A hand grip on an arm trainer spins freely on this pin, which stands out from a crank. The drive runs both ways and reverses suddenly in a spasm, so the pin must not work loose.

Datum: the crank's outer face. Inward, the crank offers a plain 12 mm hole through its 16 thickness, with an M5 screw coming in from the edge at mid-depth. Outward, the grip's collar starts at 1. It holds two 6001 bearings side by side (12 × 28 × 8 each) from 4 to 20; the inner rings are 17 across. The collar's inner opening is 22. A clip ring to DIN 6799, size 9, must keep the bearings on, and the grip leaves a recess 21 across and 4 deep for it beyond 20.

The hand loads the grip with 170 N, 73 from the datum. Quantity: 400 a year.

A thread could unscrew when the drive reverses, so the shank is plain, 11.98 across. The lock screw drops into a neck 10 across and 5.4 wide, which holds the pin both ways.

A 16 mm shoulder sits on the crank's face and runs out to 4, where it meets the first bearing. It is smaller than the 17 mm inner ring, so it can't rub on anything that turns. The journal is 12.01, a light press. The clip's groove starts at 20, and the pin ends 3.5 beyond, inside the grip's recess.

The hand gives 170 × 0.073 = 12.4 N·m at the crank's face. Even this full moment on the neck's 98 mm³ would be 126 MPa, which is modest for C45. It is turned from bar in two settings and blackened against rust.

The part in CadQuery (millimetres):

```python
"""Grip pin. A plain shank, which can't work loose when the drive reverses, a shoulder on the crank's face at z = 0, and the journal."""

import cadquery as cq

small_bearing = (12, 28, 8)
journal_press = 0.01
hub_lip = 3
running_play = 0.02
arm_crank_t = 16
d, length, shoulder, standoff = small_bearing[0], hub_lip + 2 * small_bearing[2], 16, 1
grip_clip, grip_lock = (9, 18.5, 1.1), 5  # DIN 6799: groove, outside, thickness; and the lock screw
pin_end = 3.5
pin_neck = 1


def rod(d, z0, z1):
    """A round length from z0 to z1 on the Z axis."""
    return cq.Workplane("XY", origin=(0, 0, z0)).circle(d / 2).extrude(z1 - z0)


def pin_grooves():
    """The grip pin's neck for the lock screw and its groove for the clip: diameter, from, to."""
    middle, half, start = -arm_crank_t / 2, grip_lock / 2 + 0.2, standoff + length
    return (d - 2 * pin_neck, middle - half, middle + half), (grip_clip[0], start, start + grip_clip[2] + 0.2)


(neck, groove), seat = pin_grooves(), standoff + hub_lip
pin = (
    rod(d - running_play, -arm_crank_t, neck[1])
    .union(rod(*neck))
    .union(rod(d - running_play, neck[2], 0))
    .union(rod(shoulder, 0, seat))
    .union(rod(d + journal_press, seat, groove[1]))
    .union(rod(*groove))
    .union(rod(d - 0.1, groove[2], groove[1] + pin_end))
    .faces("<Z or >Z")
    .edges()
    .chamfer(0.5)
)

result = pin
```
